This panel closes the rear of an indoor robot's base and carries what faces the charging dock. 200 a year.

Datum: mid-width, at floor level, 290 mm ahead of the base's back; seen from behind, x runs to the left. The base is 400 wide; its back lies 14.5 mm behind the side covers' ends, with a 0.5 mm seam.

- Cover from 110 to 383.5 mm high.
- Four brackets with M4 nuts: x ±135, heights 132 and 365.
- Contact block, 130 x 64: centre at height 175, screws at ±58 and ±25. Its terminals need 80 x 45 free behind it. The dock presses it with 30 N.
- Three M18 sensors at height 245: x 0 and ±135.
- Rocker switch, hole 19.2 x 13, at x 140; 16 mm socket at x 95; both at height 320.
- At least 40 cm² of vents, low and high; IP20.
- Plain sheet between x -92 and -8 above height 338, where it closes a box with door releases.
- The battery, 120 wide, leaves through this opening.

One sheet of 1 mm DC01, laser-cut, bent twice and powder-coated, takes every opening in one cut. It spans the full width, so that taking off four screws opens the whole rear for the battery.

Its sides wrap round both corners by 14 mm and meet the side covers. The returns stiffen the sheet, and the seams lie on the flanks instead of the back. The corners have an outside radius of 6.

The contact block covers a window of 90 x 50. The dock's 30 N reach the brackets through its screws: 15 × (135 - 58) = 1,155 N mm. At mid-width, where window, sensor hole and a slot leave 165 mm of sheet, that is 42 MPa, without counting the block's own stiffness.

Thirty-one slots of 40 x 4 mm give 48 cm². Fourteen lie low, beside the contact block, and 17 high, so warm air rises through. They are far narrower than the 12.5 mm that IP20 allows. The upper row ends at 320 mm and leaves the sheet plain over the release box. The bracket holes are 5.5 mm, for M4 screws into welded or bent parts that scatter.

The model, in CadQuery:

```python
"""Service panel."""

import cadquery as cq

WIDTH = 400
LENGTH = 580
SIDE, END = WIDTH / 2, LENGTH / 2
UNDERSIDE, DECK_TOP, SEAM = 110, 385, 1.5
SKIN = 1
CORNER = 6
REAR_SEAM = 276
PLATE_Z = 112
PLATE_T = 4
DECK_T = 4
PANEL_BRACKET_AT = (135, 273)
PANEL_SCREW_UP = 16
REAR_SENSOR, REAR_SENSOR_Z, SONAR_X = (18, 24), 245, 135  # M18 x 1 barrels
VENT, VENT_PITCH, UPPER_VENT_Z = (40, 4), 10, 300
DOCK_Z = 175
INSULATOR_SCREWS = (116, 50)
DOCK_WINDOW = (90, 50)
ROCKER = (19.2, 13)
ROCKER_AT = (140, 320)
SOCKET_AT = (95, 320)
CLEAR = {3: 3.4, 4: 4.5, 5: 5.5, 6: 6.6, 10: 10.5, 12: 13}
SETTING_HOLE = 5.5
PLATE_TOP, DECK_Z, COVER_TOP = PLATE_Z + PLATE_T, DECK_TOP - DECK_T, DECK_TOP - SEAM
SIDES = (-1, 1)


def grid(across, along, x=0, y=0):
    """The corners of a rectangle about x, y; two points if one side is 0."""
    return sorted({(x + i * across / 2, y + k * along / 2) for i in SIDES for k in SIDES})


def both_sides(*points):
    return [(s * x, y) for x, y in points for s in SIDES]


PANEL_HOLES = [(s * PANEL_BRACKET_AT[0], z) for z in (PLATE_TOP + PANEL_SCREW_UP, DECK_Z - PANEL_SCREW_UP) for s in SIDES]
SONARS, DOCK_RECEIVER = both_sides((SONAR_X, REAR_SENSOR_Z)), (0, REAR_SENSOR_Z)


def block(side, end, radius):
    """Block from the rear seam to the end, with its two rear corners rounded."""
    return (
        cq.Workplane("XY", origin=(0, REAR_SEAM, UNDERSIDE))
        .box(2 * side, end - REAR_SEAM, COVER_TOP - UNDERSIDE, centered=(True, False, False))
        .edges("|Z and >Y")
        .fillet(radius)
    )


def vents(x, z, count):
    return [(x + (i - (count - 1) / 2) * VENT_PITCH, z) for i in range(count)]


panel = block(SIDE, END, CORNER).cut(block(SIDE - SKIN, END - SKIN, CORNER - SKIN))

dock_window = (
    cq.Workplane("XZ", origin=(0, END, DOCK_Z))
    .rect(*DOCK_WINDOW)
    .extrude(SKIN)
    .edges("|Y")
    .fillet(5)
)

openings = (
    cq.Workplane("XZ", origin=(0, END, 0))
    .pushPoints([ROCKER_AT])
    .rect(*ROCKER)
    .pushPoints([SOCKET_AT])
    .circle(16.2 / 2)  # GX16 socket
    .pushPoints([*SONARS, DOCK_RECEIVER])
    .circle((REAR_SENSOR[0] + 0.2) / 2)
    .pushPoints(PANEL_HOLES)
    .circle(SETTING_HOLE / 2)
    .pushPoints(grid(*INSULATOR_SCREWS, y=DOCK_Z))
    .circle(CLEAR[4] / 2)
    .pushPoints([*vents(-120, DOCK_Z, 7), *vents(120, DOCK_Z, 7), *vents(-70, UPPER_VENT_Z, 17)])
    .slot2D(*VENT, 90)
    .extrude(SKIN)
)

result = panel.cut(dock_window).cut(openings)
```
